- Sits on the end of a motor shaft; backs a disc spring and carries the magnet ring that a sensor reads.
- Datum: z = 0 where it meets the spring's shim.
- Shim: 29 x 34 mm, pressing with 310 N.
- Shaft: Ø28.97, with two flats 27.6 mm across, which must turn the hub.
- Magnet ring: bore 34, outside 56, 2.5 mm thick, bonded with its back at z = 3.3.
- A retaining ring on the shaft, Ø30.6 outside, stops the hub at z = 4.1.
- The sensor's board begins at z = 7.2.
- Hub and magnet ring must lift off together by hand, to reach the spring.
- Up to 2000 rpm, dry. Make 8,000 yearly.

A small turned ring does both jobs. The flange is 3.3 mm thick, which fills the space between shim and magnet ring, and Ø44 outside, which puts a 5 mm wide land behind the magnet ring for the bond. A spigot of Ø33.95, 0.8 mm high, centres the magnet ring and meets the retaining ring.

The bore is broached to 29 mm with flats 27.65 across. That is 0.05 mm over the shaft's flats: it slides by hand, yet turns with the shaft. Nothing is pressed on, so removing the retaining ring frees hub and magnets in one piece.

The only steady load is the spring's 310 N, squeezed straight through the flange. Strength doesn't matter then, and free-cutting steel suits 8,000 short turned parts.

The model, in build123d:

```python
"""Large encoder hub, drawn at its height in the joint: the face on the shim, the brief's z = 0, lies at z = 49.5 here."""

import math
from types import SimpleNamespace as Sizes
from build123d import *

SHIM_T = 0.2  # on each race of an output bearing, picked in steps of 0.02 to the measured seat: ring and retainer are screwed down solid, and pinch the race by one step at most
BOND = 0.05  # clearance of a bonded seat
BALL_W = 7
SEAL_W = 4
WAVE = Sizes(high=1.7, w=3, nested=3, bite=0.1)  # washers that preload the rotor's bearings by more than the gear's thrust and the rotor's weight
REAR_T = 4
REAR_LIP = 1.5
HUB_WALL = 3
STAR_RISE = 2.5
STAR_T = 2
LINING_T = 0.8
WASHER_T = 1
WASHER_FLAT = 1.2
DISC_CONE = 0.4
FLAT_RUN_OUT = 0.5  # the rotor's flats end so far inside the rear bearing, so that the brake's collar seats on its inner ring
BRAKE_SHIM = Sizes(t=0.3, w=2.5)  # picked from 0.1 to 0.6 when the slip torque is measured
SPIRAL = Sizes(t=0.5, wall=1.3, groove=0.4, spigot=0.8)  # retaining ring on the rotor's end, and the spigot of the encoder hub under it
ENCODER_T, ENCODER_GAP = 2.5, 1.4  # ring to board: 0.5 of air over the read head
ENCODER_HUB = Sizes(wall=3.4, high=6.5, screw_z=4, flat=0.4, flat_l=5, screw=4, tip=2)
BOARD_T = 1.6
LEAD_NOTCH = (7, 12)
BRIDGE_T = 1.5
RATIO, EFFICIENCY = 100, 0.75  # of the gears
CAM_NOSE = 5.5  # of a rotor shaft beyond the wave generator, for its circlip and the bore's seal


def module(**sizes):
    """A module's sizes, with the heights that follow from its stack of parts."""
    s = Sizes(**sizes)
    lift = round(s.motor.torque * RATIO * EFFICIENCY)
    s.rated = min(lift, s.gear.rated)  # N m that motor and gear give without end, for the gear's whole life
    s.amps = round(min(lift, s.gear.mean) / (RATIO * EFFICIENCY * s.motor.per_amp), 1)  # the controller holds a cycle's mean torque to the gear's limit
    s.peak_amps = round(s.peak / (RATIO * EFFICIENCY * s.motor.per_amp), 1)
    s.room_r = s.r - s.wall
    s.post_r = s.room_r - 4.5
    s.board_r = s.room_r - 0.5
    s.board_seat_r = s.room_r + 0.4
    s.way_r = s.board_r - LEAD_NOTCH[0] / 2
    s.pot_r = s.motor.od / 2 + s.pot_wall
    s.ear_r = s.pot_r + 1.5
    s.pot_bore_r = s.motor.od / 2 - s.motor.rim + 0.6  # as cast
    s.cam_d = s.ball.bore - 2
    s.hub_r = s.ball.od / 2 + HUB_WALL
    s.tail_d = s.ball.bore - 1
    s.z_roller = s.ring.recess - s.foot
    s.z_retainer = s.z_roller + s.roller.w
    s.z_outer_seat = s.z_roller - SHIM_T
    s.z_inner_seat = s.z_retainer + SHIM_T
    s.z_cup = s.z_retainer + s.retainer.t + 1
    s.z_ceiling = s.z_cup - s.flange.hub_t
    s.z_gear = s.z_cup + s.gear.length
    s.z_spline = s.z_gear - s.gear.w
    s.z_shoulder = s.z_spline + s.gear.screw + 6
    s.z_floor = s.z_retainer + 5 if s.coupling else s.z_shoulder
    s.z_nose = s.z_spline - CAM_NOSE
    s.z_front = s.z_gear + SEAL_W + WAVE.high
    s.z_hub = s.z_front + BALL_W
    s.z_drum = s.z_hub + 0.8
    s.z_stack = s.z_drum + s.motor.shoulder
    s.z_bulkhead = s.z_stack - s.motor.overhang - 1
    s.z_stack_top = s.z_stack + s.motor.stack
    s.z_pot = s.z_stack_top + s.motor.overhang + 1
    s.z_deck = s.z_pot + REAR_T
    s.z_rear = s.z_deck - REAR_LIP - BALL_W
    s.z_star = s.z_deck + STAR_RISE
    s.z_washer = s.z_star + STAR_T + LINING_T
    s.z_disc = s.z_washer + WASHER_T
    s.z_shim = s.z_disc + s.disc.t + DISC_CONE
    s.z_encoder = s.z_star + s.brake_l
    s.z_spiral = s.z_encoder + SPIRAL.spigot
    s.z_board = s.z_encoder + ENCODER_T + ENCODER_GAP
    s.z_parts = s.z_board + BOARD_T
    s.z_ring = s.z_parts + ENCODER_GAP
    s.z_tail = s.z_ring + ENCODER_HUB.high
    s.z_bridge = s.z_parts + s.standoff
    s.z_cap_seat = s.z_bridge + BRIDGE_T + s.cap_standoff
    return s


LARGE = module(
    name="Large", r=75.5, foot=82, band=13, rim=56, top=96, cap_edge=10, posts=(30, 90, 150, 210, 270, 330),
    wall=4.5, pot_wall=4, ears=(30, 90, 150, 210, 270, 330), cap_wall=3, standoff=16, cap_standoff=8, peak=330, speed=120,
    coupling=Sizes(bore=53, neck=59, crest=62.5, land=2.2, pocket=1.5, tooth=1.2, w=11.6, m=5, offset=67, seat=14, screw=25),
    ring=Sizes(r=72, t=5, rim=3.5, recess=9.5, circle=67, n=18, m=4, screw=12),
    roller=Sizes(bore=80, od=120, w=16, d=6, kn=42.1, grams=(402, 298)),
    flange=Sizes(shoulder=46, hollow=30, hub_t=10.5, seal_od=106),
    retainer=Sizes(r=45, t=4, circle=35, n=16, m=4, screw=12),
    gear=Sizes(size=32, rated=178, mean=281, od=110, w=14, length=37.8, pd=81.28, hatch=86, circle=50, m=5, screw=22, boss=52, boss_t=6.8, bore=26, boss_circle=20, boss_m=8, boss_screw=18, pin=(5, 12), pin_circle=21.8, grams=(445, 178, 230)),
    motor=Sizes(od=94, stack=30, overhang=5.5, gap_d=62, bore=47, shoulder=1.5, rim=2.2, torque=4.2, per_amp=0.21, wire="AWG18", paths=2, grams=(600, 220, 185)),
    ball=Sizes(bore=30, od=42, code="ball bearing 61806-2Z, 30 x 42 x 7", seal_od=37), wave=Sizes(t=0.4, waves=4, free=2, newtons=92), shaft_bore=22, cam_flat=0.8, cam_groove=26.6,
    tube=Sizes(od=20, bore=17, bush=23), encoders=(56, 56), magnet_bore=34, key_angle=161,
    pin_r=35.5, lining_od=47, circlip_t=1.5, brake_l=8.5, disc=Sizes(od=46.5, bore=29.4, t=0.7, free=1.85, newtons=310),  # on two linings of friction 0.35 it slips at 4.3 N m
    supply_amps=7.3, fuse=10, brake_angle=120, lead_angle=240, plugs={"J1": (46, 180), "J2": (53, 0), "J3": (53, 240), "J4": (54, 120)},
    motor_loop=24, slack=Sizes(axis=66, port=41, motor=78, brake=31))


def chamfered(profile):
    """A closed outline of (r, z) corners; a third number chamfers that corner."""
    points = []
    for k, (r, z, *cut) in enumerate(profile):
        if not cut:
            points.append((r, z))
            continue
        for other in (profile[k - 1], profile[(k + 1) % len(profile)]):
            share = cut[0] / math.dist((r, z), other[:2])
            points.append((r + (other[0] - r) * share, z + (other[1] - z) * share))
    return points


def half_section(profile, plane=Plane.XZ, blends=()):
    """The sketch of a turned shape: about z, or about x on Plane.ZX. blends: corners, each with its radius."""
    with BuildSketch(plane) as section:
        with BuildLine():
            Polyline(*chamfered(profile), close=True)
        make_face()
        for corner, radius in blends:
            fillet(section.vertices().sort_by_distance((*corner, 0))[0], radius)
    return section.sketch


def washer_flats(s):
    """Half the width across the two flats that drive the brake's collar, its thrust washer and the encoder hub, and where they end."""
    return s.ball.bore / 2 - WASHER_FLAT, s.z_rear + BALL_W - FLAT_RUN_OUT


def encoder_hub_profile(s):
    """It backs the brake's disc spring and carries the motor's magnet ring; the two lift off as one. Its bore is broached."""
    bore, r, spigot, low = washer_flats(s)[0] - 0.3, s.magnet_bore / 2 + 5, (s.magnet_bore - BOND) / 2, s.z_shim + BRAKE_SHIM.t
    return [(bore, low), (r, low), (r, s.z_encoder, 0.3), (spigot, s.z_encoder), (spigot, s.z_spiral, 0.2), (bore, s.z_spiral)]


def encoder_hub_bore(s):
    with BuildSketch() as bore:
        Circle(s.tail_d / 2)
        Rectangle(2 * washer_flats(s)[0] + BOND, s.lining_od, mode=Mode.INTERSECT)
    return bore.sketch


s = LARGE

with BuildPart() as hub:
    revolve(half_section(encoder_hub_profile(s)), Axis.Z)
    extrude(encoder_hub_bore(s), s.z_board, dir=(0, 0, 1), mode=Mode.SUBTRACT)

result = hub.part
```
